Two loose metal blocks stand on this part and take their heat from it, at up to 130 °C. Positions are from its centre, seen from above, y to the rear.
- A plastic wall 2.5 thick surrounds the blocks: 153 x 97 inside, corner radius 1. It is to be joined watertight; its foot may go 2.5 below the top.
- Underneath, two flat heaters of 50 x 90 lie at x = ±37.5, each held by M4 screws at y = ±25.
- M4 sensor at (4, 24), M4 earth screw at (0, 38), M3 screws of a safety cut-out at (0, 2) and (0, -22).
- Four supports with M4 studs, 8 long, at (±78, ±56).
- Screws enter up to 7 mm.
- Spilt liquid must never reach the underside.
- Room: 166 x 122.
- 1,500 a year.

Heat has to spread from two heaters to blocks that only rest on top, so I take aluminium 6061-T6 and mill it flat. It measures 165 x 120 mm, which fills the room and leaves metal round the supports.

Leaks set the thickness. Threads under the wet area are blind, 8.8 mm deep, and with the drill's point the deepest hole reaches 10.5. At 11.5 mm, 1 mm of solid metal remains above it. Only the four support holes go through, and they lie outside the wall.

The wall's foot stands in a milled groove 3.2 mm wide and 2.5 deep. That leaves 0.35 mm on either side of the 2.5 mm wall for silicone adhesive, which seals and gives as plastic and aluminium expand differently. A butt joint on the flat top would have one thin line of glue to rely on.

CAD program (CadQuery, mm):

```python
"""Heated plate. The underside lies on z = 0 and faces up; no hole comes through inside the well."""

from math import radians, tan
import cadquery as cq

SIDES = (-1, 1)
BLOCK = (75, 95, 50)
WELL = (153, 97)
WELL_R = 1
RIM_T = 2.5
SEAL_W, SEAL_DEPTH = 3.2, 2.5  # the well's wall stands in a groove of the plate, bedded in silicone adhesive
SPACERS = [(s * 78, t * 56) for s in SIDES for t in SIDES]
PLATE = (165, 120, 11.5)
HEATER_X = BLOCK[0] / 2
HEATER_HOLES = 50
HEATER_SCREWS = [(s * HEATER_X, t * HEATER_HOLES / 2) for s in SIDES for t in SIDES]
CUTOUT_AT, CUTOUT_PITCH, SENSOR_AT, BOND_AT = (0, -10), 24, (4, 24), (0, 38)
CUTOUT_SCREWS = [(CUTOUT_AT[0], CUTOUT_AT[1] + s * CUTOUT_PITCH / 2) for s in SIDES]
BLIND_THREAD = 8.8
BLIND_DEPTH = 9.9


def point(d):
    """The length of a 140 degree drill's point."""
    return d / 2 / tan(radians(70))


def tapped(d, pitch, thread, depth):
    """A tapped hole with a countersunk mouth, down from z = 0."""
    drill = d - pitch
    profile = [
        (0, 0),
        (0, -depth - point(drill)),
        (drill / 2, -depth),
        (drill / 2, -thread),
        (d / 2, -thread),
        (d / 2, -0.3),
        (d / 2 + 0.3, 0),
    ]
    return cq.Workplane("XZ").polyline(profile).close().revolve(360, (0, 0), (0, 1)).val()


SEAL_EDGES = [(RIM_T + s * SEAL_W) / 2 for s in SIDES]  # how far outside the well the groove's walls lie

flip = lambda places: [(x, -y) for x, y in places]
m4 = tapped(4, 0.7, BLIND_THREAD, BLIND_DEPTH)
m3 = tapped(3, 0.5, BLIND_THREAD, BLIND_DEPTH)

inner, outer = [
    cq.Workplane("XY", origin=(0, 0, -PLATE[2]))
    .rect(WELL[0] + 2 * grow, WELL[1] + 2 * grow)
    .extrude(SEAL_DEPTH)
    .edges("|Z")
    .fillet(WELL_R + grow)
    for grow in SEAL_EDGES
]

plate = (
    cq.Workplane("XY")
    .box(*PLATE, centered=(True, True, False))
    .translate((0, 0, -PLATE[2]))
    .pushPoints(flip([*HEATER_SCREWS, SENSOR_AT, BOND_AT]))
    .eachpoint(lambda place: m4.moved(place), combine="cut")
    .pushPoints(flip(CUTOUT_SCREWS))
    .eachpoint(lambda place: m3.moved(place), combine="cut")
    .faces(">Z")
    .workplane(origin=(0, 0, 0))
    .pushPoints(SPACERS)
    .cskHole(4, 4.6, 90)
    .faces("<Z")
    .workplane(origin=(0, 0, 0))
    .pushPoints(SPACERS)
    .cskHole(4, 4.6, 90)
    .cut(outer.cut(inner))
)

result = plate
```
